The motor box of a sampling tool is 40 mm wide and open in front, and needs closing against dry soil, on two tools a year. Measured from the wrist's axis, which crosses the middle of the front, a flange covers the box up to 19 mm, the opening runs from 23 mm upward between side walls that start 17.5 mm from the middle, and the box ends at 87 mm; M2 threads stand at ±11, 84.5 and at -11, 36, the last in a solid corner that reaches to 8.5 mm left of the middle and 41 mm up. Slack motor leads lie just behind the opening, a rubber cable boot in a notch of the right wall at 30 mm stands 0.15 mm proud and must be pressed home, while its lip just inside the wall, 7 mm across and 1.5 mm thick, stands 1 mm proud and needs room, and every gram here loads the arm's joints.

The cover has to be stiff at its rim, to press on the boot, and light elsewhere. I mill it from 7075 plate, 40 × 67 × 4.5 mm. It starts 1 mm above the flange.

Inside, a recess 3 mm deep leaves a skin of 1.5 mm. It takes out about 14 g of the plate's 34, gives the leads more room and clears the boot's lip by 2 mm. Its corners have a radius of 4.5 mm. The recess keeps clear of the three screws and leaves a flat rim of 2.5 mm at the sides. That rim lies on the walls and closes the boot's notch.

The full thickness at the screws lets their heads sink 2 mm, flush with the front, with 2.5 mm of metal under them. A plain 1.5 mm sheet would bend more easily over the boot. The cover is tumbled and anodised.

The model, in CadQuery:

```python
"""Box cover."""

import cadquery as cq

CLEAR = {1.6: 1.8, 2: 2.4, 2.5: 2.9, 3: 3.4, 4: 4.5}
COUNTERBORE = {2: 4.2, 2.5: 4.8, 3: 6, 4: 7.5}
COVER_SINK = 2
FRAME_W = 40
FRAME_WALL = 2.5
FRAME_POCKET_R = 4.5
FRAME_FLOOR = 23
FRAME_BOSS = (-8.5, 41)
BOX_FOOT, BOX_TOP, BOX_COVER_T = 20, 87, 4.5
BOX_COVER_SKIN = 1.5
BOX_SCREWS = [(-11, 84.5), (11, 84.5), (-11, 36)]
HEAD_SCREW_Z = 77.5
FRAME_INSIDE = FRAME_W / 2 - FRAME_WALL


def box_cover_recess():
    # inside the cover, clear of its screws
    return (
        cq.Workplane("XY")
        .polyline([(FRAME_BOSS[0] + 1, FRAME_FLOOR), (FRAME_INSIDE, FRAME_FLOOR), (FRAME_INSIDE, HEAD_SCREW_Z),
                   (-FRAME_INSIDE, HEAD_SCREW_Z), (-FRAME_INSIDE, FRAME_BOSS[1]), (FRAME_BOSS[0] + 1, FRAME_BOSS[1])])
        .close()
        .extrude(BOX_COVER_T - BOX_COVER_SKIN)
        .edges("|Z")
        .fillet(FRAME_POCKET_R)
    )


cover = (
    cq.Workplane("XY", origin=(0, BOX_FOOT, 0))
    .box(FRAME_W, BOX_TOP - BOX_FOOT, BOX_COVER_T, centered=(True, False, False))
    .cut(box_cover_recess())
    .faces(">Z")
    .workplane(origin=(0, 0, BOX_COVER_T))
    .pushPoints(BOX_SCREWS)
    .cboreHole(CLEAR[2], COUNTERBORE[2], COVER_SINK)
)

result = cover
```
